- Upright tube that holds a compression spring and its adjusting nut over a press spindle.
- Datum: floor of the socket it is welded into, 18.1 mm across and 8 mm deep.
- Inside: a 12 mm rod that slides.
- Outside: a sliding spring seat, bore 18.2 mm. A 6 mm cross pin joins seat and rod; its axis rests 24 mm up and must rise 24 mm, stopping at both ends.
- Spring: 42 N/mm, 21 mm inside, 219 mm free, standing on the seat 32 mm up.
- Nut: M18x1.5, 24 mm high, its lower face normally 240 mm up. It must never go more than 16 mm lower.
- Greatest pull 2.14 kN. The spring is to be fitted without a press.
- 25 a year.

The spring pushes the nut up, so the tube is in tension. Its weakest section is the thread's root over a 13 mm bore, about 72 mm², and 2.14 kN gives 30 MPa there. Drawn stainless 304 tube, 18 by 2.5 mm, is ample and welds to its socket.

Length follows from fitting the spring. Free, it reaches 251 mm up, and the tube is 302 mm long, so the nut is well onto the thread before it touches the spring.

The thread runs down from the top and ends 224 mm up. The nut stops there, which limits the load without a separate stop.

A slot 6.5 mm wide goes through both walls from 21 to 51 mm up. Its ends are the pin's two stops, exactly 24 mm of travel apart. The tube is faced, threaded on a centre and slotted.

CAD program (FreeCAD, mm):

```python
"""Spring tube."""

import FreeCAD as App
import Part
from FreeCAD import Vector

TUBE_Z = 1348
SPRING_TUBE_D, SPRING_TUBE_BORE, SPRING_TUBE_TOP, SPRING_TUBE_SLOT = 18, 13, 1650, 6.5
SEAT_Z = 1364
SEAT_H = 16
CROSS_PIN_Z, CROSS_PIN_D = SEAT_Z + SEAT_H / 2, 6
OVERTRAVEL = 24


def slot(start, end, width, depth):
    """A round-ended slot between two centres, one above the other, sunk along -x."""
    r = width / 2
    side, up = Vector(0, r, 0), Vector(0, 0, r)
    outline = Part.Wire([
        Part.LineSegment(start + side, end + side).toShape(),
        Part.Arc(end + side, end + up, end - side).toShape(),
        Part.LineSegment(end - side, start - side).toShape(),
        Part.Arc(start - side, start - up, start + side).toShape(),
    ])
    return Part.Face(outline).extrude(Vector(-depth, 0, 0))


def pin_slot():
    """Heights of the ends' centres of the spring tube's slots; the cross pin rests in the lower end."""
    low = CROSS_PIN_Z + (SPRING_TUBE_SLOT - CROSS_PIN_D) / 2 - TUBE_Z
    return low, low + OVERTRAVEL - (SPRING_TUBE_SLOT - CROSS_PIN_D)


height = SPRING_TUBE_TOP - TUBE_Z
tube = Part.makeCylinder(SPRING_TUBE_D / 2, height).cut(Part.makeCylinder(SPRING_TUBE_BORE / 2, height))
tube = tube.makeChamfer(0.6, [e for e in tube.Edges if isinstance(e.Curve, Part.Circle)])

# The slot runs through both walls
start, end = [Vector(SPRING_TUBE_D, 0, z) for z in pin_slot()]
tube = tube.cut(slot(start, end, SPRING_TUBE_SLOT, 2 * SPRING_TUBE_D))

result = tube
Part.show(result)
```
